Design the former that carries a transformer's coil, core and pins. 100,000 a year.

Datum: board face and coil axis; front is -y.
- Core: round leg 14.8 mm; window 32.5 mm across, from 9.0 to 42.2 mm up; yokes 15 mm thick and 7 mm high beyond it. The core must not turn.
- Coil: 6.7 mm build; widest winding 27.6 mm.
- Pins: 1.0 mm, knurled at the end that is pressed in, tops at 9.6 mm; seven a row at 5.0 mm pitch, rows at y = ±12.5. None at x = 10, rear.
- Front wires, 0.85 mm: four go down midway between pins at x = -7.5, -2.5 and 2.5, six at ±12.5. The sixes leave the coil's top 35° either side of front.
- Two 2.6 mm leads leave the top rear at x = ±4.4.

Solder on the pins reaches down to 1.8 mm and must stay off the board. Wire ends are dip-soldered on the pins, then all is varnished and baked. A pin sees 3 N of pull.

The solder dip and the bake rule out a plastic that melts, so I mould it in phenolic. The tool opens along the tube, and front and rear slides form the winding room and wire slots.

The tube is 18 mm outside, which with the 6.7 mm build leaves 0.55 mm to the core's outer legs. Its bore is 15.3 mm in the middle and drafts open to 15.65 mm at the ends. Flanges of 31.8 mm clear the window by 0.35 mm a side and leave 29 mm for winding.

Ribs above and rails below stand 7.8 mm from the axis, 0.3 mm off the yokes, and stop the core turning. Slots 2 mm wide take two wires abreast and ramp outward to the pins. The top has two front notches for the sixes and an 11.8 mm rear notch for the leads.

Pin holes are cored at 0.99 mm, a light press because phenolic is brittle. All 14 are cored, though one stays empty. Four feet stand on the board.

The model, in CadQuery:

```python
"""Bobbin; z = 0 is the top of the lower flange, 11.4 mm above the board face."""

from math import radians, tan
import cadquery as cq

CORE_T = 15
BORE_D, TUBE_R, SEAT_D = 15.3, 9, 31.8  # the seats are the flanges inside the core's window
WIND_W, LOWER_FLANGE, UPPER_FLANGE = 29, 2.1, 1.5
FLANGE_D, FLANGE_X, FLANGE_Y = 35.2, 31.6, 31.2
CHANNEL = 7.8  # from the axis to the ribs and rails that flank the yokes
RIB_T, RIB_H, BRIM_ROOT, BRIM_EDGE = 1.5, 6, 4.4, 2.4
NOTCH_X, NOTCH_W, NOTCH_ROOT = 9.6, 4.6, 10.6
RECESS_W, RECESS_DEPTH = 10, 0.6  # in the front brim's edge
REAR_NOTCH_W = 11.8
RAIL_L, RAIL_Y, RAIL_H, RAIL_CHAMFER = 40, 14.5, 5.2, 2
WALL_Y, WALL_H, FOOT_L, FOOT_H = 10.6, 5.2, 2.4, 1
SLOT_W = 2
SLOT_ROOT, SLOT_RAMP = 7.6, 3.2
DRAFT, FINE_DRAFT = 1, 0.6
PINS, PIN_PITCH, ROW_Y = 7, 5, 12.5
PIN_IN = 3.4
HOLE_D, HOLE_MOUTH = 0.99, 1.5  # cored; the press is light, as phenolic is brittle, and the knurl holds
PIN_X = [(i - (PINS - 1) / 2) * PIN_PITCH for i in range(PINS)]
HOLE_PLACES = [(x, y) for y in (-ROW_Y, ROW_Y) for x in PIN_X]
SLOT_X = [x + PIN_PITCH / 2 for x in PIN_X[:-1]]


def winding_room(reach=RAIL_L / 2):
    """The room between the flanges, which opens toward front and rear."""
    rise = reach * tan(radians(FINE_DRAFT))
    room = (
        cq.Workplane("YZ")
        .polyline([(-reach, -rise), (0, 0), (reach, -rise), (reach, WIND_W + rise), (0, WIND_W),
                   (-reach, WIND_W + rise)])
        .close()
        .extrude(RAIL_L / 2 + 2, both=True)
    )
    return room.cut(cq.Workplane("XY").circle(TUBE_R).extrude(1.5 * WIND_W, both=True))


def wire_slots(reach=RAIL_L / 2):
    """Six slots a rail, each with a ramp from the winding down to the pins."""
    flare = (reach - SLOT_ROOT) * tan(radians(FINE_DRAFT))
    outline = cq.Wire.makePolygon(
        [cq.Vector(-SLOT_W / 2, SLOT_ROOT, 0), cq.Vector(SLOT_W / 2, SLOT_ROOT, 0),
         cq.Vector(SLOT_W / 2 + flare, reach, 0), cq.Vector(-SLOT_W / 2 - flare, reach, 0)],
        close=True,
    )
    ramp = cq.Vector(0, SLOT_RAMP, -RAIL_H)
    slot = cq.Solid.extrudeLinear(outline, [], ramp)
    slots = (
        cq.Workplane("XY")
        .pushPoints([(x, 0) for x in SLOT_X])
        .eachpoint(lambda loc: slot.moved(loc), True)
        .combine()
        .mirror("XZ", union=True)
    )
    return slots.cut(cq.Workplane("XY").circle(TUBE_R).extrude(RAIL_H, both=True))


lean = tan(radians(DRAFT))

# Pin rails, and standoff walls with a foot at each end
rail = (
    cq.Workplane("XY")
    .polyline([(-RAIL_L / 2, CHANNEL), (RAIL_L / 2, CHANNEL),
               (RAIL_L / 2, RAIL_Y - RAIL_CHAMFER), (RAIL_L / 2 - RAIL_CHAMFER, RAIL_Y),
               (-RAIL_L / 2 + RAIL_CHAMFER, RAIL_Y), (-RAIL_L / 2, RAIL_Y - RAIL_CHAMFER)])
    .close()
    .extrude(-RAIL_H, taper=DRAFT)
)
wall = (
    cq.Workplane("XY")
    .center(0, (CHANNEL + WALL_Y) / 2)
    .rect(RAIL_L, WALL_Y - CHANNEL)
    .extrude(-(RAIL_H + WALL_H + FOOT_H), taper=DRAFT)
)
foot_gap = (
    cq.Workplane("XY", origin=(0, WALL_Y, -(RAIL_H + WALL_H + FOOT_H)))
    .box(RAIL_L - 2 * FOOT_L, WALL_Y, 2 * FOOT_H)
)
bobbin = rail.union(wall).cut(foot_gap).mirror("XZ", union=True)

# Lower flange
lower_seat = cq.Sketch().circle(SEAT_D / 2).rect(RAIL_L, 2 * WALL_Y, mode="i")
bobbin = bobbin.union(cq.Workplane("XY").placeSketch(lower_seat).extrude(-LOWER_FLANGE))

# Upper flange: a seat for the yoke, two ribs and two sloping brims
outline = (
    cq.Sketch()
    .circle(FLANGE_D / 2)
    .rect(FLANGE_X, FLANGE_Y, mode="i")
    .rect(FLANGE_D, 2 * CHANNEL, mode="s")
    .circle(SEAT_D / 2)
    .rect(FLANGE_D, FLANGE_Y, mode="i")
    .push([(-NOTCH_X, -NOTCH_ROOT - FLANGE_Y / 2), (NOTCH_X, -NOTCH_ROOT - FLANGE_Y / 2)])
    .rect(NOTCH_W, FLANGE_Y, mode="s")
    .reset()
    .push([(0, -FLANGE_Y / 2)])
    .rect(RECESS_W, 2 * RECESS_DEPTH, mode="s")
    .reset()
    .clean()
)
upper_flange = (
    cq.Workplane("XY", origin=(0, 0, WIND_W))
    .placeSketch(outline)
    .extrude(RIB_H, taper=DRAFT)
)
above = (
    cq.Workplane("YZ", origin=(0, 0, WIND_W))
    .polyline([(0, UPPER_FLANGE), (CHANNEL, UPPER_FLANGE), (CHANNEL + RIB_H * lean, RIB_H), (0, RIB_H)])
    .close()
    .polyline([(CHANNEL + RIB_T, BRIM_ROOT), (FLANGE_Y / 2, BRIM_EDGE), (FLANGE_Y / 2, RIB_H),
               (CHANNEL + RIB_T - RIB_H * lean, RIB_H)])
    .close()
    .extrude(FLANGE_X, both=True)
    .mirror("XZ", union=True)
)
# Rear notch for the two leads
rear_notch = (
    cq.Workplane("XY", origin=(0, 0, WIND_W + RIB_H))
    .center(0, CORE_T / 2 + FLANGE_Y / 2)
    .rect(REAR_NOTCH_W, FLANGE_Y)
    .extrude(-RIB_H, taper=DRAFT)
)
bobbin = bobbin.union(upper_flange.cut(above).cut(rear_notch))

# Tube, and a bore that widens from its middle to both ends
bobbin = bobbin.union(cq.Workplane("XY").circle(TUBE_R).extrude(WIND_W + UPPER_FLANGE))
mouth = BORE_D / 2 + (WIND_W / 2 + LOWER_FLANGE) * tan(radians(FINE_DRAFT))
bore = (
    cq.Workplane("XZ")
    .polyline([(0, -LOWER_FLANGE), (mouth, -LOWER_FLANGE), (BORE_D / 2, WIND_W / 2),
               (mouth, WIND_W + UPPER_FLANGE), (mouth + RIB_H * lean, WIND_W + RIB_H), (0, WIND_W + RIB_H)])
    .close()
    .revolve(360, (0, 0, 0), (0, 1, 0))
)
bobbin = bobbin.cut(bore).cut(winding_room()).cut(wire_slots())

# Cored pin holes
hole = (
    cq.Workplane("XZ")
    .polyline([(0, 0), (HOLE_MOUTH / 2, 0), (HOLE_D / 2, HOLE_MOUTH - HOLE_D), (HOLE_D / 2, PIN_IN), (0, PIN_IN)])
    .close()
    .revolve(360, (0, 0, 0), (0, 1, 0))
    .val()
)
holes = (
    cq.Workplane("XY", origin=(0, 0, -RAIL_H))
    .pushPoints(HOLE_PLACES)
    .eachpoint(lambda loc: hole.moved(loc), True)
)
result = bobbin.cut(holes)
```
